- Carries a complete gripper, up to 20 kg with its load, on a robot's tool face.
- Datum, mm: centre of the tool face; y left, z up.
- Tool face ISO 9409-1-100-6-M8: six M8 on Ø100, the first at 30 degrees; Ø8 dowel at y = -50. A Ø62.96 centring ring stands 14.8 out of it.
- Gripper's upright web: 15 thick about y = 20.5, from z = -60 to 108, with M6 threads in its rear edge at z = -37, 37 and 92.
- The gripper's lift cylinder screws to the web's left side. It stands 4 in front of the plate, from y = 28 to 82 and z = -50 to 106.
- A rotary feed-through, Ø160 round the tool face, hangs behind the plate on four M4 screws on Ø146, at 45 degrees.
- A hose bracket screws to the left edge at y = 82, with two M4 screws 14 apart about z = -65.
- The plate must lie flat on the tool face.
- 1,500 a year.

Every neighbour bolts to one flat part, so a 15 mm plate of 6061-T6 does the job, laser-cut outside with its bore and holes milled.

The thickness comes from the sunk screws. The web's M6 screws enter from behind, where the plate lies on the tool face, so their heads sink 7 mm and bear on the remaining 8. The M8 heads sink 9 mm from the front and leave 6. The feed-through's M4 heads sink 5.

A Ø63 bore fits the centring ring and a Ø8 hole takes the dowel, so the plate returns to the same place and angle when the gripper is changed. The lift cylinder covers the two M8 heads at y = 43.3, so it comes off first. Its own M5 screws have 0.5 mm of play in their holes and don't bring it back exactly, so the robot is then taught the jaws' place again.

The plate measures 148 x 188 mm. It reaches up to z = 108 behind the whole height of the web, and left to y = 82, where the edge is tapped M4 for the hose bracket. Its corners have a 3 mm radius.

The part in CadQuery (millimetres):

```python
"""Adapter plate. x points out of the tool face, whose centre lies at x = 175, y = 0, z = 0."""

import math
import cadquery as cq

WRIST = 175
PITCH = {4: 0.7}
CLEARANCE = {4: 4.5, 6: 6.6, 8: 9}  # ISO 273
COUNTERBORE = {4: 7.6, 6: 11, 8: 15}
OVERDRILL = 3
TOOL_RECESS = (63, 6)
TOOL_BOLTS = (100, 6, 8, 30)  # pcd, count, size, start
TOOL_DOWEL = 8
ADAPTER = ((WRIST, 190), (-66, 82), (-80, 108))
WEB = ((190, 330), (13, 28), (-60, 108))
SWIVEL_SCREWS = (146, 4, 4, 45)
HOSE_TAB = ((125, 190), (82, 86), (-79, -51))
WEB_REAR_Z = (-37, 37, 92)


def middle(span):
    return (span[0] + span[1]) / 2


def bolt_holes(part, bolts, sunk):
    """A ring of clearance holes, counterbored from the outer face."""
    pcd, count, size, start = bolts
    return (
        part.faces(">X").workplane(origin=(0, 0, 0))
        .polarArray(pcd / 2, start, 360, count)
        .cboreHole(CLEARANCE[size], COUNTERBORE[size], sunk)
    )


def tapped(size, depth, overdrill=OVERDRILL):
    """Threads of that depth along -y, drilled so many pitches deeper."""
    core = round(size - PITCH[size], 1)
    end = depth + overdrill * PITCH[size]
    tip = end + core / 2 / math.tan(math.radians(59))  # 118 degree drill
    return (
        cq.Workplane("XY")
        .polyline([(0, 0), (size / 2, 0), (size / 2, -depth), (core / 2, -depth), (core / 2, -end), (0, -tip)])
        .close()
        .revolve(360, (0, 0, 0), (0, 1, 0))
    )


WEB_Y = middle(WEB[1])

thick = ADAPTER[0][1] - WRIST
part = (
    cq.Workplane("XY")
    .box(*(high - low for low, high in ADAPTER))
    .translate(tuple(middle(span) for span in ADAPTER))
    .edges("|X").fillet(3)
)
part = part.faces(">X").workplane(origin=(0, 0, 0)).hole(TOOL_RECESS[0])
part = part.faces(">X").workplane(origin=(0, -TOOL_BOLTS[0] / 2, 0)).hole(TOOL_DOWEL)
part = bolt_holes(part, TOOL_BOLTS, 9)
part = (
    part.faces("<X").workplane(origin=(0, WEB_Y, 0))
    .pushPoints([(0, z) for z in WEB_REAR_Z])
    .cboreHole(CLEARANCE[6], COUNTERBORE[6], 7)
)
for dz in (-7, 7):
    part = part.cut(tapped(4, 10).translate((middle(ADAPTER[0]), ADAPTER[1][1], middle(HOSE_TAB[2]) + dz)))
part = bolt_holes(part, SWIVEL_SCREWS, 5)

result = part
```
